- Job: third reduction step in a robot vacuum's wheel drive. It takes torque from one gear and passes it to the output gear.
- Turns on a fixed, hardened 2.5 mm pin, between case faces at z = 0 (datum) and z = 9.9. The lower face is the end of a boss 5.3 mm across, which stands up into the wheel.
- Driven by a nylon pinion: module 0.6, 13 teeth, shifted out by 0.35 module, axis 14.4 mm away, teeth up to z = 2.5. Ratio 35:13, backlash 0.10 mm.
- Drives a nylon wheel: module 0.8, 28 teeth, shifted in by 0.35 module, axis 16 mm away on the other side, from z = 3.1 to 9.1. Backlash 0.13 mm.
- The previous gear's wheel passes below, its top at z = −2.9.
- Torque 0.12 N m steady, 0.27 N m at the current limit; up to 261 rpm, both ways.
- Greased; damp air swells the nylon neighbours.
- 400,000 a year.

Both neighbours are nylon, so this gear is acetal: unlike plastics run better together, and acetal hardly swells. Moulding gives the 35-tooth wheel and the 12-tooth pinion in one piece.

The wheel is 4 mm wide and the pinion's teeth 7.4 mm long, which covers the output wheel's full 6 mm face. At the limit that mesh carries 0.27 / 0.0048 = 56 N. The pinion is shifted outward by 0.35 module, which thickens its few teeth at the root. They are 2.4 modules deep, so swollen nylon tips clear the round roots.

The wheel is cored from below to a 1.7 mm web. Three gates sit on pads beside the hub, evenly spaced so that it fills round, and end 0.3 mm inside the wheel's face, so a gate stub can't foul the gear below.

The bore is 2.56 mm. Only the hub's ends, raised by 0.2 mm, meet the case, with 0.2 mm of play at each.

The model, in CadQuery:

```python
"""Third gear. z = 0 is the wheel's underside, 1.9 mm below the brief's datum.

The heights in PLANE_Z, GEAR_FOOT, GEAR_HEAD and PINS count from the case's outer face, 12.4 mm below that datum.
"""

import math
import cadquery as cq

FINE_DRAFT = 0.6
FLOOR = 1.8
LEAD_IN, ROOT_R = 0.3, 0.5
STAGES = [(0.5, 12, 37, 3, 0.1), (0.5, 13, 39, 3, 0.13), (0.6, 13, 35, 4, 0.1), (0.8, 12, 28, 6, 0.13)]
PRESSURE_ANGLE, SHIFT, PINION_THINNING = 20, 0.35, 0.05  # pinions are shifted out, wheels in; the wheels give the rest of the backlash
PINION_DEPTHS, WHEEL_DEPTHS = (2.25, 2.4, 2.4, 2.4), (2.25, 2.4, 2.25, 2.25)  # each stage's teeth, in modules: the deeper roots clear the tips when the nylon has swollen
FLOOR_GAP, PLANE_GAP, END_PLAY = 0.7, 1, 0.2  # end play at each face: overlapping wheels stay 0.6 apart
PIN_PLAY = 0.06  # the gears' core pins are ground to give bores within 0.02
GEAR_WEB, HUB_WALL, HUB_STEP = 1.7, 1.4, 0.2
GATES, GATE_OFFSET, GATE_PAD_D, GATE_SINK = 3, 2.1, 2.2, 0.3  # pads on the web beside the hub take the gates, below the wheel's face
PLANE_Z = [FLOOR + FLOOR_GAP + PLANE_GAP * k + sum(stage[3] for stage in STAGES[:k]) for k in range(4)]  # each wheel's underside
GEAR_FOOT = [PLANE_Z[k] + STAGES[k][3] - GEAR_WEB - HUB_STEP for k in range(3)]  # thrust faces of the compound gears' hubs
GEAR_HEAD = [PLANE_Z[k] + STAGES[k][3] + 2 * END_PLAY + HUB_STEP for k in range(1, 4)]
PINS = [(2, 12, 1.7), (2, 16, 3.5), (2.5, 20, 7)]  # diameter, length, height of the plain lower end


def polar(r, angle):
    return (r * math.cos(math.radians(angle)), r * math.sin(math.radians(angle)))


def boss(d, tip_z, root_z):
    """A round boss, d across at its tip, that widens toward its root."""
    root_r = d / 2 + abs(root_z - tip_z) * math.tan(math.radians(FINE_DRAFT))
    return (
        cq.Workplane("XZ")
        .polyline([(0, tip_z), (d / 2, tip_z), (root_r, root_z), (0, root_z)])
        .close()
        .revolve(360, (0, 0), (0, 1))
    )


def pitch_radius(module, teeth):
    return module * teeth / 2


def tip_radius(module, teeth, shift):
    return pitch_radius(module, teeth) + module * (1 + shift)


def gear_outline(module, teeth, shift, depth, thinning, z, first_tooth):
    """Involute teeth with round roots; first_tooth is the angle at which one of them points."""
    pitch, tip = pitch_radius(module, teeth), tip_radius(module, teeth, shift)
    pressure = math.radians(PRESSURE_ANGLE)
    base, root = pitch * math.cos(pressure), tip - depth * module
    at_base = (math.pi / 2 + 2 * shift * math.tan(pressure)) / teeth - thinning / 2 / pitch + math.tan(pressure) - pressure
    start = max(base, root + 0.25 * module)
    radii = [start + (tip - start) * part for part in (0, 0.2, 0.45, 0.7, 1)]
    flank = [(r, math.degrees(at_base - math.tan(math.acos(base / r)) + math.acos(base / r))) for r in radii]
    step = 360 / teeth
    outline = cq.Workplane("XY", origin=(0, 0, z))
    for angle in (first_tooth + k * step for k in range(teeth)):
        rising = [polar(r, angle - half) for r, half in flank]
        falling = [polar(r, angle + half) for r, half in flank[::-1]]
        outline = (
            outline.spline(rising)
            .threePointArc(polar(tip, angle), falling[0])
            .spline(falling)
            .threePointArc(polar(root, angle + step / 2), polar(start, angle + step - flank[0][1]))
        )
    return outline.close()


def pinion_teeth(stage, z, width, first_tooth):
    module, teeth, _, _, _ = STAGES[stage]
    return gear_outline(module, teeth, SHIFT, PINION_DEPTHS[stage], PINION_THINNING, z, first_tooth).extrude(width)


def wheel_teeth(stage):
    module, _, teeth, width, backlash = STAGES[stage]
    return gear_outline(module, teeth, -SHIFT, WHEEL_DEPTHS[stage], backlash - PINION_THINNING, 0, 0).extrude(width)


def mesh_turn(stage):
    """The turn that, at assembly, brings a gap of this stage's wheel to +y, where its driving pinion stands."""
    return 90 + 180 / STAGES[stage][2]


def gear_rim(stage):
    """The diameter to which a compound gear's wheel is cored."""
    module, _, teeth, _, _ = STAGES[stage]
    return 2 * (pitch_radius(module, teeth) - 4.5 * module)


def gear_hub(stage):
    return PINS[stage][0] + 2 * HUB_WALL


def gate_places(hub_d):
    return [polar(hub_d / 2 + GATE_OFFSET, k * 360 / GATES) for k in range(GATES)]


stage = 2

width = STAGES[stage][3]
foot, head, web = GEAR_FOOT[stage] - PLANE_Z[stage], GEAR_HEAD[stage] - PLANE_Z[stage], width - GEAR_WEB

recess = (
    cq.Workplane("XY")
    .circle(gear_rim(stage) / 2)
    .extrude(web, taper=5)
    .faces(">Z")
    .edges()
    .fillet(ROOT_R)
)
gate_pads = (
    cq.Workplane("XY", origin=(0, 0, web))
    .pushPoints(gate_places(gear_hub(stage)))
    .circle(GATE_PAD_D / 2)
    .extrude(GATE_SINK - web, taper=5)
)

result = (
    wheel_teeth(stage)
    .union(pinion_teeth(stage + 1, width, head - HUB_STEP - width, -90 - mesh_turn(stage)))
    .cut(recess)
    .union(boss(gear_hub(stage), foot, web))
    .union(boss(gear_hub(stage), head, head - HUB_STEP))
    .union(gate_pads)
    .faces(">Z")
    .workplane(origin=(0, 0, head))
    .hole(PINS[stage][0] + PIN_PLAY)
    .faces(">Z")
    .edges(cq.selectors.RadiusNthSelector(0))
    .chamfer(LEAD_IN)
)
```
